Four infrared lamps and one receiver tell a quadcopter about walls nearby. Your piece is the upper half of their box. Stray light inside the box would blind the receiver, so it may see out only through its dome.

Datum: the plane where the lid meets the base, at the middle of the box. The base's outline there combines rectangles of 20.2 x 30.6, 24.2 x 29 and 26.4 x 12.5 mm, with a panel 18.2 mm wide sunk 0.3 mm into each 20.2 mm end. Its half of each lamp port, 5.4 mm outside and 3.3 mm inside, stands out to x ±14.1 or y ±16.2. The lamps are 3 mm across and lie in this plane, one looking out of the middle of each side.

The circuit board's top is at z -3.6. Two 1.4 mm screws come up through it at (5.2, 5.2) and (-5.2, -5.2), and reach z 0.6. The receiver stands at (0, 1.5): body 5.2 x 3.6 mm with its top at z 6.25, and a 3.2 mm lens above. The dome over it is 6.2 mm across, with the underside of its rim at z 6.4.

Stay below z 20. 100,000 a year.

The receiver decides the inside. A shaft with walls of 1.1 to 1.25 mm runs from the ceiling right down to the board and surrounds the receiver with 0.1 mm a side. Light from the lamps then has no open way to it. The material has to be opaque, so I use black ABS.

The dome sits in a recess 6.35 mm across and 0.5 mm deep, over the shaft's mouth. This puts the lid's top at z 6.9, far below the limit.

Two bosses also reach down to the board. The screws from below thread 4.2 mm into them, and so clamp lid, board and base together with the same two screws. A web ties one boss to the shaft.

Walls are 1.1 mm and the top is 1.3 mm. The slopes over the two side ports are thicker, up to 2.3 mm, and may show a sink mark. Half of each lamp port, with a 3.3 mm bore, is formed in the rim, so the lamps are laid in before the lid closes. Shallow grooves on top and a panel in each end are for looks; the panels cost the mould its slides.

The part in CadQuery (millimetres):

```python
"""Sensor lid. The plane where it meets the base, z 0 in the brief, is at z 67.7 here; x and y are the brief's."""

import math
import cadquery as cq

SMALL = 1.4
PILOT = 0.8
SENSOR_SEAM = 67.7
SENSOR_TOP = 74.6
SENSOR_WALL, SENSOR_CEILING = 1.1, SENSOR_TOP - 1.3
SENSOR_L, SENSOR_W, CHEEK_W, SIDE_W, SIDE_L = 30, 20.2, 24.2, 26.4, 12.5
PANEL_RIM = 1.0
PANEL_DEPTH = 0.3
RECEIVER = (5.2, 3.6, 2.8)
DOME_SEAT = SENSOR_TOP - 0.5
PORT_D, PORT_BORE, DOME_D, DOME_Y = 5.4, 3.3, 6.2, 1.5
SENSOR_SCREWS, SENSOR_BOARD_Z, SENSOR_BOARD_T = [(5.2, 5.2), (-5.2, -5.2)], 63.3, 0.8


def tan(angle):
    return math.tan(math.radians(angle))


def peg(d, z0, z1, at, draft):
    """A round boss or core pin that is d across at z0 and narrows toward z1."""
    height = abs(z1 - z0)
    cone = cq.Solid.makeCone(d / 2, d / 2 - height * tan(draft), height, cq.Vector(*at, z0), cq.Vector(0, 0, z1 - z0))
    return cq.Workplane(obj=cone)


def oblong(x0, x1, y0, y1, z=0, r=0):
    """A closed rectangle with corners of radius r."""
    points = [(x0, y0, z), (x1, y0, z), (x1, y1, z), (x0, y1, z)]
    wire = cq.Wire.makePolygon([cq.Vector(*p) for p in points], close=True)
    return wire.fillet2D(r, wire.Vertices()) if r else wire


def rib(x0, x1, y0, y1, z0, z1, draft, r=0):
    """A rib, pad or pocket that has its full size at z0 and narrows toward z1."""
    less = abs(z1 - z0) * tan(draft)
    foot = oblong(x0, x1, y0, y1, z0, r)
    end = oblong(x0 + less, x1 - less, y0 + less, y1 - less, z1, r and max(r - less, 0.2))
    return cq.Workplane(obj=cq.Solid.makeLoft([foot, end], True))


def half_port(plane, d, reach):
    """The upper half of a rod d across, run through the lid at the seam."""
    return (
        cq.Workplane(plane, origin=(0, 0, SENSOR_SEAM))
        .workplane(offset=-reach)
        .moveTo(d / 2, 0)
        .threePointArc((0, d / 2), (-d / 2, 0))
        .close()
        .extrude(2 * reach)
    )


def sensor_form(inset):
    """The solid lid: a box with a cheek and a port block on each side."""
    box, cheek, block = SENSOR_TOP, SENSOR_SEAM + 2.1, SENSOR_TOP - 2.6
    form = cq.Workplane("XY")
    for wide, long, end, r in (
        (SENSOR_W, SENSOR_L + 2 * PANEL_DEPTH * (not inset), box - 0.2 * (inset > 0), 0.6),
        (CHEEK_W, SENSOR_L - 1, cheek, 0.6),
        (SIDE_W, SIDE_L, block, 0.4),
    ):
        x, y = wide / 2 - inset, long / 2 - inset
        part = rib(-x, x, -y, y, SENSOR_SEAM, end - inset, 1.5, 0 if inset else r)
        form = form.union(part) if form.solids().size() else part
    if not inset:
        # a shallow panel in each end
        z = box - PANEL_RIM
        y0, y1 = SENSOR_L / 2, SENSOR_L / 2 - (z - SENSOR_SEAM) * tan(1.5)
        for s in (1, -1):
            panel = (
                cq.Workplane("YZ", origin=(PANEL_RIM - SENSOR_W / 2, 0, 0))
                .polyline([(s * y0, SENSOR_SEAM), (s * y1, z), (s * (y1 + 0.6), z + 0.6), (s * (y0 + 1), SENSOR_SEAM)])
                .close()
                .extrude(SENSOR_W - 2 * PANEL_RIM)
            )
            form = form.cut(panel)
        # the port blocks slope up to the lid
        foot = (SIDE_W / 2 - 0.3, SIDE_L / 2 - 0.3)
        slope = [
            oblong(-x, x, -y, y, z)
            for x, y, z in ((*foot, block), (SENSOR_W / 2 - 0.6, SIDE_L / 2 - 0.6, block + 1.4))
        ]
        form = form.union(cq.Workplane(obj=cq.Solid.makeLoft(slope, True)))
    return form


def sensor_half():
    """A hollow half with its four half ports."""
    ends = [("YZ", SIDE_W / 2 + 0.9), ("XZ", SENSOR_L / 2 + 1.2)]
    half = sensor_form(0)
    for plane, reach in ends:
        half = half.union(half_port(plane, PORT_D, reach))
    half = half.cut(sensor_form(SENSOR_WALL))
    for plane, reach in ends:
        half = half.cut(half_port(plane, PORT_BORE, reach))
    return half


ceiling, board = SENSOR_CEILING, SENSOR_BOARD_Z + SENSOR_BOARD_T

grooves = cq.Workplane("XY", origin=(0, 0, SENSOR_TOP))
for x, long in ((1.7, 25), (3.2, 25), (4.7, 25), (6.2, 19), (7.7, 11)):
    grooves = grooves.pushPoints([(x, 0), (-x, 0)]).rect(0.7, long).extrude(-0.25)
grooves = grooves.cut(cq.Workplane("XY", origin=(0, DOME_Y, SENSOR_TOP)).circle(DOME_D / 2 + 0.8).extrude(-0.25))
lid = sensor_half().cut(grooves)

# An opaque shaft reaches down to the board round the receiver, so that light finds it only through the dome
x, y = RECEIVER[0] / 2 + 0.1, RECEIVER[1] / 2 + 0.1
lid = lid.union(rib(-x - 1.25, x + 1.25, DOME_Y - y - 1.25, DOME_Y + y + 1.25, ceiling, board, 0.5, 2))
# a web to the boss beside it
web = rib(-2.4, 0, -0.7, 0.7, ceiling, board, 0.5)
lid = lid.union(web.rotate((0, 0, 0), (0, 0, 1), 38).translate((*SENSOR_SCREWS[0], 0)))
lid = lid.cut(rib(-x, x, DOME_Y - y, DOME_Y + y, DOME_SEAT, board, -0.5, 0.8))
lid = lid.cut(
    cq.Workplane("XY", origin=(0, DOME_Y, DOME_SEAT)).circle((DOME_D + 0.15) / 2).extrude(SENSOR_TOP - DOME_SEAT)
)
for at in SENSOR_SCREWS:
    lid = lid.union(peg(3.6, ceiling, board, at, 0.6))
    lid = lid.cut(peg(PILOT * SMALL + 0.05, board, ceiling - 0.2, at, 0.5))

result = lid
```
